You are designing the screwed cover of a plastic air cylinder holding up to 10 bar. The datum is the housing's rim, on which the cover lands.

The rim is 55 mm outside and 52.3 mm inside, with a lead-in cone 1.2 mm deep. An O-ring 50 × 1.5 mm, carried by the cover, seals in the straight bore below that cone. This bore is 2 mm long; the ledge below it, where the housing narrows to 50.9 mm, keeps the ring from slipping down. The housing's M57 × 1.5 thread runs from 4 to 18 mm below the datum, and its 59.5 mm body begins 26.7 mm below.

The cover also stops the piston: an 18 mm washer on its spindle arrives 10.5 mm below the datum and presses with up to 280 N. An 11 mm marker passes up through the centre into a clear cap. The cap seats 8 mm above the datum, with a thread M20 × 1.5, 6.5 mm long, and below it a nose with an O-ring 15 × 1.5 mm, reaching 10.2 mm down.

It is tightened with a tool. Up to 140 °C; 5,000 a year.

Air at 10 bar lifts the cover over the 52.3 mm seal with 2,148 mm² × 1.0 = 2,150 N. Spread over 12 mm of M57 thread, that is only 1.0 MPa. Glass-filled PPS is stiff enough and holds its threads in the heat. Both threads are moulded with unscrewing cores.

Inside, a 50 mm lip carries the O-ring. Above the ring the lip widens to 51.9 mm and fills the housing's lead-in cone, so the ring stays in the straight bore.

A central boss takes the cap's thread and, below it, the cap's sealing nose. Its lower end is the piston's stop. The washer meets it on about 130 mm², so 280 N gives about 2 MPa. Eight ribs, 2.4 mm thick, tie the boss to the lip, so the 4.2 mm roof does not take the stop's blows alone.

Outside are eight flat pads, 16 mm wide and 62.5 mm across, for a spanner.

CAD program (CadQuery, mm):

```python
"""Cover. Z = 0 is its lower edge, 26.5 mm below the housing's rim.

Names that end in _Z are heights on a common scale, on which the rim is at 192.5.
"""

from math import radians, tan
import cadquery as cq

DRAFT = tan(radians(0.6))
EDGE = 0.5
LEAD_W, LEAD_L = 0.4, 1.2  # the cone that leads an O-ring in
SEAM_D = 59.5
SEAM_Z = 166
COVER_D, DOME_Z, CAP_Z = 61.8, 196, 200.5
PADS, PAD_AF, PAD_W, PAD_Z, PAD_R = 8, 62.5, 16, 169.5, 1.5
CAP_D = 32
BORE = 50
WALL = 3
RIM_Z = 192.5
RIM_D = 55
RIM_H = 4
COVER_THREAD = 57
COVER_THREAD_L = 14
ROOF_T, RIB_T, RIB_Z = 4.2, 2.4, 187.5
CAP_THREAD, CAP_THREAD_L, CAP_NOSE_D, CAP_BORE = 20, 6.5, 15, 12.5  # the nose's O-ring passes inside the thread
PISTON_Z = 145.5
PISTON_H = 34.5
PLATE_D = 18
PLATE_T = 2
NUT_Z = PISTON_Z + PISTON_H + PLATE_T
THREAD_Z = RIM_Z - RIM_H - COVER_THREAD_L
WIDEST = PAD_Z + PAD_W - PAD_R - SEAM_Z  # the cover's parting line
COVER_RING, CAP_RING = [(bore, 1.5, 1.15) for bore in (BORE, CAP_NOSE_D)]
RING_W = 2  # width of the room in which an O-ring sits
CAP_SOCKET = CAP_THREAD_L + EDGE
CAP_PLUG = CAP_SOCKET + LEAD_L + RING_W


def section(*corners):
    """An upright sketch through corners (r, z), or (r, z, fillet radius)."""
    points = [c[:2] for c in corners]
    sketch = cq.Sketch().polygon(points + points[:1])
    for r, z, radius in (c for c in corners if len(c) == 3):
        sketch = sketch.reset().vertices(cq.selectors.NearestToPointSelector((r, z, 0))).fillet(radius)
    return cq.Workplane("XZ").placeSketch(sketch.reset())


def room(ring):
    """The radius of the wall that an O-ring seals against."""
    return ring[0] / 2 + ring[2]


def ring_mouth(ring, z, way):
    """Corners of the cone that leads an O-ring from a face at z into its bore."""
    return [(room(ring) + LEAD_W, z), (room(ring), z + way * LEAD_L)]


def cover_inside():
    rim, top, stop, r = RIM_Z - SEAM_Z, CAP_Z - SEAM_Z, NUT_Z - SEAM_Z, COVER_THREAD / 2
    lip, nose, pilot = COVER_RING[0] / 2, room(COVER_RING) - 0.2, RIM_D / 2 + 0.25
    boss, under = CAP_THREAD / 2 + WALL, top - CAP_PLUG - EDGE - WALL
    inside = (
        section((0, 0), (r + 0.15, 0), (r, THREAD_Z - SEAM_Z + 2), (r, rim - RIM_H), (pilot, rim - RIM_H + 1), (pilot, rim, EDGE),
                (nose, rim), (nose, rim - LEAD_L), (lip, rim - LEAD_L), (lip, rim - RIM_H), (lip - LEAD_W, under), (lip - 2, under),
                (lip - 2.2, top - ROOF_T - 2, 1.5), (CAP_D / 2, top - ROOF_T), (boss, top - ROOF_T, 2), (boss - EDGE, under, 1),
                (PLATE_D / 2 + 1, under, 1), (PLATE_D / 2 + EDGE, stop), (0, stop))
        .revolve(360, (0, 0, 0), (0, 1, 0))
        .rotate((0, 0, 0), (0, 0, 1), 180 / PADS)
    )
    # ribs carry the piston's stop
    length, height = lip - boss - 0.5, CAP_Z - RIB_Z
    spread = 2 * height * tan(radians(1))
    rib = (
        cq.Workplane("XY", origin=((boss + lip) / 2 - 1, 0, RIB_Z - SEAM_Z))
        .rect(length, RIB_T)
        .workplane(offset=height)
        .rect(length + spread, RIB_T + spread)
        .loft(ruled=True)
    )
    for i in range(PADS):
        inside = inside.cut(rib.rotate((0, 0, 0), (0, 0, 1), i * 360 / PADS))
    return inside


top, socket, ledge = CAP_Z - SEAM_Z, CAP_Z - SEAM_Z - CAP_SOCKET, CAP_Z - SEAM_Z - CAP_PLUG - EDGE
face = (
    cq.Sketch()
    .push([(0, PAD_W / 2)])
    .trapezoid(PAD_W, PAD_W, 89)
    .reset()
    .vertices()
    .fillet(PAD_R)
    .reset()
)
pad = (
    cq.Workplane(cq.Plane(origin=(PAD_AF / 2, 0, WIDEST + PAD_R), xDir=(0, -1, 0), normal=(1, 0, -DRAFT)))
    .placeSketch(face)
    .extrude(-2 * WALL)
    .faces(">X")
    .edges()
    .fillet(0.3)
)
cover = (
    section((0, 0), (SEAM_D / 2, 0), (COVER_D / 2, WIDEST), (COVER_D / 2 - 0.2, DOME_Z - SEAM_Z, 8),
            (CAP_D / 2, top), (0, top))
    .revolve(360, (0, 0, 0), (0, 1, 0))
    .rotate((0, 0, 0), (0, 0, 1), 180 / PADS)
)
for i in range(PADS):
    cover = cover.union(pad.rotate((0, 0, 0), (0, 0, 1), i * 360 / PADS))
cover = cover.cut(cover_inside())
cover = cover.cut(
    section((0, top), (CAP_THREAD / 2, top), (CAP_THREAD / 2, socket), *ring_mouth(CAP_RING, socket, -1), (room(CAP_RING), ledge),
            (CAP_BORE / 2 + 0.2, ledge), (CAP_BORE / 2, NUT_Z - SEAM_Z), (0, NUT_Z - SEAM_Z))
    .revolve(360, (0, 0, 0), (0, 1, 0))
)

result = cover
```
